We need the top of a gantry column, the piece that the beam's seats stand on. Take the column's centre as datum, x along the beam and y across it. Below is a welded box, 386 mm in x and 456 in y, whose two side walls, at its ends in x, are 9.5 thick and run the full 456. Against its front and rear faces lie bars 586 long and 15.9 thick, which are welded to your part's underside. On top stand two steel channels, flange edges down, 133 wide and 484 long in y, centred at x = ±218. M16 studs rise from your part through the channels, at x = ±182 and ±254, y = ±222. The worst load on one column is 16 kN down with a 15 kN m moment tipping the beam about x. The channels need a flat, level seat after all welding is done. Indoors, 50 a year.

The part closes the column, spreads the seats' load and anchors eight studs. It is S355 plate, which welds readily to the box and the bars. Its size follows from them: 586 mm long, and 456 + 2 × 15.9 = 488 mm deep, so that it covers both bars.

The tipping moment gives 15 / 0.444 = 34 kN on a row of four studs, or 8.5 kN each. At 15.88 mm the plate offers an M16 thread about one diameter of engagement, so the studs screw straight in and nobody has to reach a nut under the plate.

Welding pulls the plate out of flat. The blank is therefore cut first, from 19.05 mm plate, and the top is milled down to 15.88, drilled and tapped only after welding and stress relief. The inner studs' holes come down on the box's side walls, and the outer ones graze the bars, so the drill goes on 12 mm below the plate to let the tap run out. The corners have a 3 mm radius and the edges are broken 0.3 mm.

The model, in CadQuery:

```python
"""Head plate."""

import cadquery as cq

FIVE_EIGHTHS = 15.88
EDGE_BREAK = 0.3  # on cut edges within reach, where the piece is too large or too limp for the tumbler
HEAD_W = 586
HEAD_D = 488
SEAT_X = 218
SEAT_STUD_X = 36
SEAT_STUD_Y = 222
SIDES = (-1, 1)
SCREW = 16


def four(x, y):
    return [(i * x, j * y) for i in SIDES for j in SIDES]


HEAD_HOLES = [p for s in SIDES for p in four(SEAT_X + s * SEAT_STUD_X, SEAT_STUD_Y)]

result = (
    cq.Workplane("XY")
    .rect(HEAD_W, HEAD_D)
    .extrude(FIVE_EIGHTHS)
    .edges("|Z")
    .fillet(3)
    .faces("|Z")
    .edges()
    .chamfer(EDGE_BREAK)
    .faces(">Z")
    .workplane(origin=(0, 0, FIVE_EIGHTHS))
    .pushPoints(HEAD_HOLES)
    .hole(SCREW)
)
```
